- Top skin of a rover's body, behind the plate that carries its arm. It also carries the stop button and the battery isolator.
- Datum: x forward from mid-length, y to the left, mm.
- Covers the body from x = -350 to the arm's plate, whose edge is at x = 165, and both side walls, whose outer faces are at y = ±225.
- Slotted bars run across below it at x = -338 and 130 and take M5 nuts anywhere.
- Fuse lid: opening 200 x 80 centred at (-20, 98), four M4 screws on 214 x 94.
- The folded arm lies low over a strip 110 wide, centred on a line from (165, -10) to (-300, -51). Two 16 mm rubber feet under it press at (-246, -83) and (-252, -10), 35 N together at rest.
- Both switches have M22 necks. The stop must be easy to hit from beside the rover.
- Rain and dust. One a year.

The folded arm takes the middle of the deck, so the switches go to its right. The stop button sits at (17, -182), 43 mm from the edge, with about 90 mm between its 30 mm cap and the arm's strip for a hand. The isolator, which is used less, is at (-50, -120), just outside the strip. Both holes are 22.3 mm.

The sheet is 2 mm 5052-H32, laser-cut and powder-coated. It lies on the side walls and the two bars, with four M5 screws at y = ±150. A 0.5 mm gap is left to the arm's plate, to be covered by a seal.

The lid's screws need threads, and 2 mm of aluminium holds barely three turns of M4. The deck therefore has 5.4 mm holes for pressed-in clinch nuts. The opening has 8 mm corner radii.

The model, in FreeCAD:

```python
"""Deck."""

import FreeCAD as App
import Part
from FreeCAD import Vector

SKIN = 2
CLEAR = {3: 3.4, 4: 4.5, 5: 5.5, 6: 6.6, 8: 8.5}
CLINCH_HOLE = {3: 4.2, 4: 5.4, 5: 6.4, 6: 8.7}
BODY_X = 350
WALL_O = 225
BASE_FROM = 165
STOP_AT, ISOLATOR_AT = (17, -182), (-50, -120)
LID_AT, LID_OPENING, LID_LAP = (-20, 98), (200, 80), 14  # over the fuses, beside the stowed arm
BAR = 20
TOP_X = BODY_X - SKIN - BAR / 2
DECK_BARS = (-TOP_X, 130)
PANEL_SCREWS = (-150, 150)


def corners(length, width, at=(0, 0)):
    return [(at[0] + sx * length / 2, at[1] + sy * width / 2) for sx in (-1, 1) for sy in (-1, 1)]


def holes(d, points):
    return [Part.makeCylinder(d / 2, SKIN + 2, Vector(x, y, -1)) for x, y in points]


def outline(length, width, corner, radius):
    """A plate with rounded corners, from its low corner."""
    plate = Part.makeBox(length, width, SKIN, Vector(corner[0], corner[1], 0))
    upright = [e for e in plate.Edges if e.BoundBox.ZLength > SKIN / 2]
    return plate.makeFillet(radius, upright)


LID_SCREWS = corners(*(side + LID_LAP for side in LID_OPENING))

deck = outline(BASE_FROM - 0.5 + BODY_X, 2 * WALL_O, (-BODY_X, -WALL_O), 3)
deck = deck.cut(outline(*LID_OPENING, corners(*LID_OPENING, at=LID_AT)[0], 8))
deck = deck.cut(
    holes(CLEAR[5], [(x, y) for x in DECK_BARS for y in PANEL_SCREWS])
    + holes(22.3, [STOP_AT, ISOLATOR_AT])
    + holes(CLINCH_HOLE[4], [(LID_AT[0] + x, LID_AT[1] + y) for x, y in LID_SCREWS])
)

result = deck
Part.show(result)
```
